- Stiffens the foot of a tiller's 2 mm sheet side wall, which people kick and vine posts hit.
- Datum: the inner corner where the wall's side and rear faces would meet. "In" is from the side face, "forward" from the rear face.
- The wall turns this corner with a 78 mm inside radius.
- A frame stay supports the rib from below, with an M6 thread 53 mm in and 275 mm forward. The wall's next fixing is at 670 mm forward.
- A valve spans 465 to 665 mm forward. Its underside is 6 mm above the stay's top.
- A belt runs from 152 mm in.
- A bracket with a 30 mm long foot stands on the rib at 206 mm forward.
- Allow for a 300 N blow from outside.
- 300 a year.

The rib lies level, with one edge against the inside of the wall, because a blow then meets its full 30 mm width. Taken as a simple beam between the stay and the next fixing, 395 mm apart, it sees 300 x 395 / 4 = 30 N m. On 30 x 5 mm that is 40 N/mm². A blow at the corner is worse, because the rib overhangs the stay there. Where the curve begins, 78 mm forward, the lever is 275 - 78 = 197 mm, and 300 x 197 = 59 N m gives 79 N/mm². That is a third of the 235 N/mm² at which S235 yields, with the sheet's help left out.

The valve settles the thickness. There are 6 mm above the stay, and a 5 mm plate leaves 1 mm free.

It is laser-cut from S235 in one piece, curve included, so nothing has to be bent to match the corner. It runs from 645 mm forward, 25 mm short of the next fixing, round the corner, to 138 mm in, where it stops 14 mm short of the belt. So it also stiffens the corner, which gets hit first.

An ear reaches in to the stay's M6 screw. The rest is welded to the sheet, and its 30 mm width carries the bracket's whole foot. Along the valve the welds go underneath, because a bead on top would not fit in the 1 mm gap; at the stay they go on top.

The model, in build123d:

```python
"""Wall rib. Stiffens the wall's foot, under the valve and round the rear corner.

The brief's datum corner lies at x = -488, y = -25. x runs in, y forward, and z = 0 is the rib's underside, on the stay.
"""

import math
from build123d import *

def polar(radius, angle, centre=(0, 0)):
    return centre[0] + radius * math.cos(math.radians(angle)), centre[1] + radius * math.sin(math.radians(angle))


def bearing_to(a, b):
    return math.degrees(math.atan2(b[1] - a[1], b[0] - a[0]))


CLEAR = {6: 6.6, 8: 9, 10: 11, 12: 13.5, 14: 15.5, 16: 17.5}
SKIN = 2
DECK_X = -490
DECK_REAR = -27
DECK_R = 80
WALL_STAY_YS = (250, 645, 865)
RIB_BOLT_X = -435
RIB_W = 30
RIB_T = 5
RIB_FRONT = 620
GUARD_X = (-350, -145)


def facing_up(edges):
    face = Face(Wire(edges))
    return face if face.normal_at().Z > 0 else -face


def wraps(circles):
    """For each circle (x, y, r), taken anticlockwise: the angle at which a band meets it and how far it wraps. A negative r is a wheel outside the band."""
    leave = [bearing_to(a, b) - math.degrees(math.acos((a[2] - b[2]) / math.dist(a[:2], b[:2]))) for a, b in zip(circles, circles[1:] + circles[:1])]
    return [(start, (end - start) % 360 if c[2] >= 0 else -((start - end) % 360)) for c, start, end in zip(circles, leave[-1:] + leave, leave)]


def band_edges(circles, grow=0):
    arcs = [[polar(c[2] + grow, start + part * sweep, c) for part in (0, 0.5, 1)] for c, (start, sweep) in zip(circles, wraps(circles))]
    edges = []
    for arc, following in zip(arcs, arcs[1:] + arcs[:1]):
        if math.dist(arc[0], arc[1]) > 1e-3:
            edges.append(Edge.make_three_point_arc(*arc))
        edges.append(Edge.make_line(arc[2], following[0]))
    return edges


def band(circles, grow=0):
    """The face inside a band drawn tight round circles."""
    return facing_up(band_edges(circles, grow))


def trail(start, heading, moves, side=0, middle=0):
    """Edges along moves, each a length or a bend (angle to the left, radius), side to the left of the line; also the end and its heading."""
    edges = []
    for move in moves:
        if isinstance(move, tuple):
            angle, hand = move[0], math.copysign(1, move[0])
            radius = move[1] + middle
            centre = polar(radius, heading + 90 * hand, start)
            edges.append(Edge.make_three_point_arc(*(polar(radius - side * hand, heading - 90 * hand + part * angle, centre) for part in (0, 0.5, 1))))
            start, heading = polar(radius, heading - 90 * hand + angle, centre), heading + angle
        else:
            end = polar(move, heading, start)
            edges.append(Edge.make_line(polar(side, heading + 90, start), polar(side, heading + 90, end)))
            start = end
    return edges, start, heading


def strip(start, heading, t, moves):
    """The edge view of bent sheet: its middle line follows moves, whose radii are inside radii."""
    left, end, last = trail(start, heading, moves, t / 2, t / 2)
    ends = [Edge.make_line(polar(t / 2, way + 90, point), polar(t / 2, way - 90, point)) for point, way in ((start, heading), (end, last))]
    return facing_up([ends[0], *left, ends[1], *trail(start, heading, moves, -t / 2, t / 2)[0]])


def holes(points, d):
    with Locations(*points):
        Hole(d / 2)


WALL_IN = DECK_X + SKIN
WALL_CORNER = (DECK_X + DECK_R, DECK_REAR + DECK_R)

x, y = WALL_IN + RIB_W / 2, WALL_STAY_YS[0]
with BuildPart() as part:
    extrude([strip((x, RIB_FRONT), -90, RIB_W, [RIB_FRONT - WALL_CORNER[1], (90, DECK_R - SKIN - RIB_W), GUARD_X[0] - WALL_CORNER[0]]), band([(x, y + 40, 0), (x, y - 40, 0), (RIB_BOLT_X, y, 11)])], RIB_T)
    holes([(RIB_BOLT_X, y)], CLEAR[6])

result = part.part
```
